Holder for the waste bottle of an acid machine. Datum: the bottle's axis, z up from the deck's top face.

- The deck is 1.5 mm steel sheet with a 95.4 mm hole.
- The bottle is 84 mm across with a 2 mm wall, and weighs 1.1 kg full. Its base must stand at z −17.
- A pan floor lies at z −23, with a drain on the axis; spilt acid must reach it.
- A level switch faces the bottle with its tip 43 mm behind the axis. The standing bottle must never touch it, and the acid must stay within 8 mm of it.
- The bottle is lifted out by hand several times a day, and the holder comes out for rinsing without tools.
- Spent sulfuric and nitric acid, cooled.
- 60 a year.

The level switch decides the fits. The bottle has 0.5 mm of play each way in an 85 mm bore, and the 95 mm body has 0.2 mm in the deck. Together that is 0.7 mm, less than the 1 mm between bottle and switch. At the other extreme the acid is 1 + 0.7 + 2 = 3.7 mm away, well inside the switch's 8 mm.

The seat is a cup that hangs by a 114 mm flange, so 11 N of bottle rests on more than 9 mm of deck all round, and it lifts out by hand. The 3 mm floor ends at z −20, clear of the pan. An 8 mm hole in its middle drains spills. On a plain floor the bottle's flat base, 72 mm across, would cover it, and some 5 ml of acid could stand round the bottle before it ran over onto the deck. So two crossed grooves run through the hole, each 80 mm long, 6 mm wide and 1.5 mm deep. They reach at least 3.5 mm beyond the base, even with the bottle 0.5 mm to one side, and leave 1.5 mm of floor. The flange rises 4 mm, so the bore reaches 20 mm up the bottle.

HDPE stands up to splashes that are rinsed off. It is turned from a sawn blank in two set-ups, with 1 mm chamfers at the mouth and outer edges; the grooves are milled after turning.

The part in CadQuery (millimetres):

```python
"""Waste seat."""

import cadquery as cq

BOTTLE_DECK_Z = 73
BOTTLE_Z = 56
SEAT_FLANGE, SEAT_FLOOR, SEAT_DRAIN = 4, 3, 8
WASTE_SEAT = (114, 95, 85)
DRAIN_GROOVE, DRAIN_GROOVE_DEEP = (80, 6), 1.5  # longer than the bottle's flat base, 72 across, which covers the drain


def turned(points):
    """Revolves a section of (radius, z) points about z."""
    return cq.Workplane("XZ").polyline(points).close().revolve(360, (0, 0), (0, 1))


SEAT_DEEP = BOTTLE_DECK_Z - BOTTLE_Z


def seat(flange, body, well):
    """A cup that hangs in the deck by its flange, whose underside is z = 0."""
    bottom = -SEAT_DEEP - SEAT_FLOOR
    return turned([(SEAT_DRAIN / 2, bottom), (body / 2 - 1, bottom), (body / 2, bottom + 1), (body / 2, 0), (flange / 2, 0), (flange / 2, SEAT_FLANGE - 1), (flange / 2 - 1, SEAT_FLANGE),
                   (well / 2 + 1, SEAT_FLANGE), (well / 2, SEAT_FLANGE - 1), (well / 2, -SEAT_DEEP), (SEAT_DRAIN / 2, -SEAT_DEEP)])


# two crossed grooves lead spilt acid to the drain
floor = cq.Workplane("XY", origin=(0, 0, -SEAT_DEEP))
groove = floor.slot2D(*DRAIN_GROOVE).extrude(-DRAIN_GROOVE_DEEP)
cross_groove = floor.slot2D(*DRAIN_GROOVE, angle=90).extrude(-DRAIN_GROOVE_DEEP)

result = seat(*WASTE_SEAT).cut(groove.union(cross_groove))
```
